A 12 mm stainless post stands on the floor of a seabed rig. It keeps the housing of a rotary connector from turning and carries a cable and a hose. The post needs a base that can be unscrewed.

- The post is welded on, upright, midway between the screws.
- Two M6 threads in the floor, 52 mm apart, 10 mm deep and open below to a place where nothing may stick out. The screws are M6 × 12 with 10 mm hexagon heads.
- The post's top is held by the connector, so side loads at the floor stay below 100 N.
- Sea water, unpainted.
- One for each rig, six a year.

The load is small, so welding, spanner room and screw length decide this part. It is a 76 × 30 mm plate, laser-cut from 316 like the post it is welded to.

At 5 mm thick it leaves 7 mm of each 12 mm screw in the floor's thread. That is more than one diameter, and the screw's end stays inside the 10 mm.

The holes are 6.6 mm, the usual clearance for M6, and lie 12 mm from the plate's ends. Between the post and each screw head some 14 mm remain for the weld and a socket. The 30 mm width gives the post a steady stand while it is welded, and the corners are rounded to 3 mm.

The model, in CadQuery:

```python
"""Stay foot."""

import cadquery as cq

CLEAR = {3: 3.4, 4: 4.5, 5: 5.5, 6: 6.6, 8: 9, 10: 11, 12: 13.5, 16: 17.5, 24: 25}  # ISO 273
STAY_FOOT = (76, 30, 5)

STAY_SCREWS = [(s * (STAY_FOOT[0] / 2 - 12), 0) for s in (-1, 1)]
size = STAY_FOOT
holes = STAY_SCREWS
d = CLEAR[6]

plate = (
    cq.Workplane("XY")
    .box(*size, centered=(True, True, False))
    .edges("|Z")
    .fillet(3)
    .faces(">Z")
    .workplane(origin=(0, 0, size[2]))
    .pushPoints(holes)
    .hole(d)
)

result = plate
```
